Seal the joint between a drone's plastic dome and the flat aluminium plate under it. Radii are from the dome's axis.

- The dome's rim lies between 122 and 128 mm radius.
- Six screw wells, 13 mm across, stand inside the rim at 120 mm radius, every 60 degrees.
- Under each well a foot of 7 mm diameter rests on the plate and holds the dome 2 mm above it.
- The plate is flat and unbroken between 101 and 137 mm radius, apart from the screw holes under the feet.
- Rain, sun and frost. The dome comes off for service and goes back on the same seal.
- 20 a year.

The feet fix the squeezed height at 2 mm, so a 3 mm foam sheet is pressed by a third however hard the screws are turned. That spares the foam and lets it seal again after service. The sheet must be closed-cell EPDM: open cells pressed by only a third would let the rain through, and EPDM stands sun and frost.

The ring runs from 112 to 128 mm radius. The outer edge is flush with the rim. A 6 mm ring under the rim alone would leave the screws inside the sealed room, and rain that ran down a well could get in past its screw. So I carry the foam inward until it covers the wells, which end at 113.5 mm, with 1.5 mm to spare.

Six holes of 7.6 mm clear the feet by 0.3 mm all round. They sit in the middle of the 16 mm band, so 4.2 mm of foam remains on each side. Toward the room the well presses only 2.7 mm of that, from 113.5 to 116.2 mm radius, and this pressed strip is what stops rain that comes past a screw. The ring is laser cut in one piece, without a joint.

The part in FreeCAD (millimetres):

```python
"""Dome gasket."""

import math

import FreeCAD as App
import Part
from FreeCAD import Vector

ROTORS = 6
STANDOFF_R = 120
GASKET_T = 3
DOME_R = 128
DOME_FOOT_D = 7


def turned(point, angle):
    c, s = math.cos(math.radians(angle)), math.sin(math.radians(angle))
    return point[0] * c - point[1] * s, point[0] * s + point[1] * c


def ring(radius, count, start=0):
    return [turned((radius, 0), start + 360 / count * k) for k in range(count)]


STANDOFFS = ring(STANDOFF_R, ROTORS, 30)

gasket = Part.makeCylinder(DOME_R, GASKET_T)
gasket = gasket.cut(Part.makeCylinder(2 * STANDOFF_R - DOME_R, GASKET_T))
for x, y in STANDOFFS:
    gasket = gasket.cut(Part.makeCylinder(DOME_FOOT_D / 2 + 0.3, GASKET_T, Vector(x, y, 0)))

result = gasket
Part.show(result)
```
